Upper half of a robot vacuum's pull-out drawer. Datum: bottom plane, front wall, middle; y aft, mm.

- Dust: at least 230 mL; suction 4 kPa.
- Bay: 129 wide; rear edge within 159 radius about y −42.
- Water tank below: same outline, 1.8 wall, watertight joint. Filled through this part: 13 mm plug at (−38.5, 100.6), z 21.7; tether peg 2.8 at (−57, 96).
- Lid: foam seal at z 30.2; 2 mm hinge pins, y −2.9, z 30, x ±46 to 58, held by this part from ±52 outward and by the lid within; 8 mm hooks at x ±21.5, y 104, catching under z 20.2.
- Front inlet: 56 × 14 from z 3.2.
- Dock port: 36 × 14.5 from z 3.2, at y 90, in a 52 wide recess.
- Outlet, +x side: 44 × 7.1, y 6 to 50, from z 21.5.
- Flap studs: 2.8 holes, x ±14, z 25.7 (inlet), 23.7 (port).
- Filter: 83 × 28 × 10, 2 mm end foams.
- 60,000 a year.

Three rooms lie in the air's path: dirt, filter and clean air. The dirty side gets most of the width, about 107 × 86 × 28 mm or 258 mL. The filter stands upright in a slot beside it, held at its ends by guides 1.3 mm thick, and a narrow clean room behind it leads to the outlet.

I use PC, which is tough when dropped and welds well to a tank of the same plastic. Walls are 1.8 mm. A thin tongue under the floor enters the tank and lines up the seam.

Water must never reach the dust, so the filler sits in its own open tray in one rear corner, outside the lid's seal. The tank's room rises beneath it as a neck.

Slides form the inlet and the port with their stud holes, the outlet and the hinge holes; everything else opens upward or downward. Two loops in the rear recess take the lid's hooks, and their rear bars run down the recess as a grip for the fingers.

CAD program (CadQuery, mm):

```python
"""Dust box, drawn in its place in the robot: the brief's datum lies at (0, 42, 32.3)."""

import math
import cadquery as cq

THIN = 1.8
DRAFT = 0.6
LEAN = math.tan(math.radians(DRAFT))
ROUND = THIN / 2
BODY_R = 159
PIN_D = 2
HINGE_SEAT = PIN_D - 0.012
MOUTH_HALF = 28
MOUTH_LOW = 35.5
MOUTH_HIGH = 49.5
BIN_X = 64.2
BIN_Y = 42
BIN_SPLIT = 32.3
BIN_RIM = 62.5
BIN_TOP = 63.5
LID_HOOK = (21.45, 146)
LID_CATCH = 11
NOTCH_X = 26
NOTCH_Y = 132
WELD_RIDGE = 0.4
BIN_CORNER, SPRUE_AT, SPRUE_D = 3.4, (0, 90), 3.5  # the dust box is fed through a pip under its floor
FILTER_X, FILTER_T, OUTLET_Y, OUTLET_HALF, OUTLET_LOW, OUTLET_HIGH = 47, 10, 70, 22, 53.8, 60.9
PORT_HALF = 18
PORT_LOW = 35.5
PORT_HIGH = 50
STUD_X = 14
STUD_Z = 56
STUD_HOLE = 2.8
INLET_STUD_Z = 58
HINGE_Y, HINGE_Z, HINGE_X, HINGE_W, HINGE_R = 39.1, 62.3, 52, 6, 2.6
FILL_AT, FILL_D, FILL_TOP, TETHER_AT, TETHER_D = (-38.5, 142.6), 13, 54, (-57, 138), 2.8


def level(z):
    return cq.Workplane("XY", origin=(0, 0, z))


def rect(plane, x0, y0, x1, y1, r=0):
    """A rectangle from corner to corner on a workplane, its corners rounded by r."""
    outline = plane.moveTo((x0 + x1) / 2, (y0 + y1) / 2).rect(abs(x1 - x0) - 2 * r, abs(y1 - y0) - 2 * r)
    return outline.offset2D(r) if r else outline


def blunt(outline, r):
    """An outline with its outer corners rounded."""
    return outline.offset2D(-r).offset2D(r)


def pad(outline, height, r=0):
    """Extrudes by the height, narrowing by the draft; r rounds the edges at the far end."""
    block = outline.extrude(height, taper=DRAFT)
    if r:
        block = block.faces(">Z" if height > 0 else "<Z").edges().fillet(r)
    return block


def boss(at, d, root, tip):
    """A round boss, d across at the tip and wider at the root."""
    height = abs(tip - root)
    way = cq.Vector(0, 0, 1 if tip > root else -1)
    return cq.Workplane(obj=cq.Solid.makeCone(d / 2 + LEAN * height, d / 2, height, cq.Vector(*at, root), way))


HOOK_GAP = 0.35


def on_rim(x, inset):
    """The point at x on the robot's round outline."""
    return x, math.sqrt((BODY_R - 0.2 - inset) ** 2 - x**2)


def bin_outline(z, inset=0):
    x, y = BIN_X - inset, BIN_Y + inset
    notch_x, notch_y, r = NOTCH_X + inset, NOTCH_Y - inset, ROUND + inset
    middle = (x + notch_x) / 2
    outline = (
        level(z)
        .moveTo(-x, y)
        .lineTo(x, y)
        .lineTo(*on_rim(x, inset))
        .threePointArc(on_rim(middle, inset), on_rim(notch_x, inset))
        .lineTo(notch_x, notch_y + r)
        .tangentArcPoint((-r, -r))
        .lineTo(r - notch_x, notch_y)
        .tangentArcPoint((-r, r))
        .lineTo(*on_rim(-notch_x, inset))
        .threePointArc(on_rim(-middle, inset), on_rim(-x, inset))
        .close()
    )
    return blunt(outline, max(BIN_CORNER - inset, 0.4))


def corner_outline(z, side, inset):
    """The room behind the dust chamber on one side of the notch."""
    x0, x1 = side * (NOTCH_X + inset), side * (BIN_X - inset)
    outline = (
        level(z)
        .moveTo(x0, NOTCH_Y)
        .lineTo(x1, NOTCH_Y)
        .lineTo(*on_rim(x1, inset))
        .threePointArc(on_rim((x0 + x1) / 2, inset), on_rim(x0, inset))
        .close()
    )
    return blunt(outline, BIN_CORNER - inset)


BOX_LEAN = LEAN * (BIN_RIM - BIN_SPLIT)
BOX_FLOOR = BIN_SPLIT + THIN
TANK_RIM = BIN_SPLIT - WELD_RIDGE
FILTER_Y = (BIN_Y + THIN + 0.4, NOTCH_Y - THIN - 0.4)


def studs(z):
    return [(-STUD_X, z), (STUD_X, z)]


front, rear = FILTER_Y
hook_x, hook_y = LID_HOOK

box = pad(bin_outline(BIN_RIM), BIN_SPLIT - BIN_RIM)

# it locates the welded seam
tongue_z = TANK_RIM - 1.2
tongue_h = BIN_SPLIT - tongue_z
tongue = (
    bin_outline(tongue_z, BOX_LEAN + THIN + 0.05)
    .extrude(tongue_h)
    .cut(bin_outline(tongue_z, BOX_LEAN + THIN + 1.25).extrude(tongue_h))
    .cut(rect(level(tongue_z), -70, NOTCH_Y - 0.5, -NOTCH_X, 170).extrude(tongue_h))
)
box = box.union(tongue).union(boss(SPRUE_AT, SPRUE_D, BIN_SPLIT, tongue_z))

lug = (
    cq.Workplane("YZ", origin=(HINGE_X, HINGE_Y, HINGE_Z))
    .circle(HINGE_R)
    .extrude(HINGE_W)
    .moveTo(0, -HINGE_R)
    .rect(BIN_Y + 1 - HINGE_Y, HINGE_R, centered=False)
    .extrude(HINGE_W)
)
box = box.union(lug).union(lug.mirror("YZ"))

# a loop for each of the lid's hooks; its rear bar runs down as a grip for the fingers
loop_x0, loop_x1, loop_x2 = hook_x - HOOK_GAP - 1.7, hook_x - HOOK_GAP + 0.1, NOTCH_X + 1
loop = pad(
    level(BIN_RIM)
    .polyline(
        [
            (loop_x0, hook_y - 6.6),
            (loop_x2, hook_y - 6.6),
            (loop_x2, hook_y - 4.8),
            (loop_x1, hook_y - 4.8),
            (loop_x1, hook_y + 5.8),
            (loop_x2, hook_y + 5.8),
            (loop_x2, hook_y + 7.6),
            (loop_x0, hook_y + 7.6),
        ]
    )
    .close(),
    BIN_TOP - LID_CATCH - BIN_RIM,
)
grip = pad(rect(level(BIN_RIM), PORT_HALF + 3, hook_y + 5.8, NOTCH_X + 1, hook_y + 7.6), BIN_SPLIT + 1 - BIN_RIM)
for part in (loop, grip):
    box = box.union(part).union(part.mirror("YZ"))

# the dirty side, the filter's slot and the clean side; what stays between them guides the filter
y0, y1, corner = BIN_Y + THIN, NOTCH_Y - THIN, BIN_CORNER - THIN
depth = BOX_FLOOR - BIN_RIM
rooms = [
    rect(level(BIN_RIM), THIN - BIN_X, y0, FILTER_X - 1.7, y1, corner),
    rect(level(BIN_RIM), FILTER_X + FILTER_T + 1.7, y0, BIN_X - THIN, y1, corner),
    corner_outline(BIN_RIM, 1, THIN),
]
for room in rooms:
    box = box.cut(pad(room, depth, r=ROUND))
box = box.cut(pad(rect(level(BIN_RIM), FILTER_X - 0.4, y0, FILTER_X + FILTER_T + 0.4, y1, ROUND), depth, r=ROUND / 2))
box = box.cut(pad(rect(level(BIN_RIM), FILTER_X - 5, front + 3.2, FILTER_X + FILTER_T + 3.5, rear - 3.2), depth))

# the filling tray, outside the lid and its gasket
box = box.cut(pad(corner_outline(BIN_RIM, -1, THIN), FILL_TOP - BIN_RIM, r=ROUND))
# the tank's room rises under the filling tray
box = box.cut(pad(corner_outline(BIN_SPLIT, -1, BOX_LEAN + THIN), FILL_TOP - THIN - BIN_SPLIT, r=ROUND))
box = box.cut(level(FILL_TOP - THIN).moveTo(*FILL_AT).circle(FILL_D / 2).extrude(THIN))
box = box.union(boss(TETHER_AT, TETHER_D, FILL_TOP, FILL_TOP + 5))

mouth = (
    rect(cq.Workplane("XZ", origin=(0, BIN_Y + 2.6, 0)), -MOUTH_HALF, MOUTH_LOW, MOUTH_HALF, MOUTH_HIGH, 2)
    .pushPoints(studs(INLET_STUD_Z))
    .circle(STUD_HOLE / 2)
    .extrude(3.6)
)
outlet = rect(
    cq.Workplane("YZ", origin=(BIN_X - 2.6, 0, 0)),
    OUTLET_Y - OUTLET_HALF,
    OUTLET_LOW,
    OUTLET_Y + OUTLET_HALF,
    OUTLET_HIGH,
    2,
).extrude(3.6)
port = (
    rect(cq.Workplane("XZ", origin=(0, NOTCH_Y + 1, 0)), -PORT_HALF, PORT_LOW, PORT_HALF, PORT_HIGH, 2)
    .pushPoints(studs(STUD_Z))
    .circle(STUD_HOLE / 2)
    .extrude(3.6)
)
pin = cq.Workplane("YZ", origin=(0, HINGE_Y, HINGE_Z)).circle(HINGE_SEAT / 2).extrude(BIN_X, both=True)
box = box.cut(mouth).cut(outlet).cut(port).cut(pin)

result = box
```
